The roller head of a robot vacuum swings on two plastic stubs that lie in open-topped grooves in the chassis. We need a keeper that stops each stub from jumping out. Two per robot make 100,000 a year.

Take the centre of the screw boss as datum. The boss takes a 2.9 mm tapping screw with a 5.5 mm head, and its top is the seat. The stub is 5 mm thick and lies across, with its axis 8 mm behind the screw and its top 0.2 mm below the seat. The head's arm moves up and down beside the keeper, 3.4 mm inboard of the screw.

The stub turns through 7.5 degrees. On a 10 mm sill, allow for each stub pushing up with 8 N. The keeper goes on from above, on the left or the right.

The stub rubs on this part whenever it is pushed up, so I choose acetal, which slides well on other plastics. A flat strip is the cheapest thing to mould, and without hands it fits both sides.

It is 4.5 mm thick and 6.2 mm wide, so its edge is 3.1 mm from the screw and clears the arm by 0.3 mm. A turn of 1.5 degrees about the screw would use that up, and on the right the screw turns it that way as it tightens, so a slotted jig, stood on the chassis, holds the strip straight by its front end, where the arm lies lower, until the screw is tight. Nothing on the strip itself does this. It reaches 13 mm back, 5 mm past the stub's axis, and so covers the stub's full thickness. In front of the screw it goes on for 4 mm as a heel, which takes the tilt.

The screw hole is the weakest section. There 8 N × 8 mm = 64 N mm acts on 2.9 mm of remaining width, which gives about 6.5 MPa, a tenth of what acetal bears. For this alone 2 mm of thickness would do, at about 33 MPa. Should the robot strand with half its weight on the roller, the head's stops, 12 mm ahead of the stubs, would lever each stub up with 16 × 62 / 12 / 2 = 41 N. A 2 mm strip would not bear that: 41 N × 8 mm makes 170 MPa at the hole, over twice what acetal bears, and the stub would jump out. Robots do strand, so the strip is 4.5 mm thick, which brings this down to about 34 MPa, and its screw is 13 mm long, which puts 8.5 mm in the boss. The hole is 3.3 mm, and the corners are rounded by 1.5 mm.

CAD program (CadQuery, mm):

```python
"""Stub clamp."""

import cadquery as cq

CLAMP_T = 4.5  # bears the 41 N with which a stranded robot levers up each stub; takes a screw 2.9 x 13
BIG = dict(d=2.9, pilot=2.4, clear=3.3, boss=6.2, grip=8.5, head=5.5, high=2.4)  # thread-forming screw 2.9
HEAD_PIVOT = (30, 21)
CLAMP_SCREW_Y = 38

reach = HEAD_PIVOT[0] - CLAMP_SCREW_Y - 5
clamp = (
    cq.Workplane("XY", origin=(0, reach, 0))
    .box(2 * 3.1, 4 - reach, CLAMP_T, centered=(True, False, False))
    .edges("|Z")
    .fillet(1.5)
    .faces(">Z")
    .workplane(origin=(0, 0, 0))
    .hole(BIG["clear"])
)

result = clamp
```
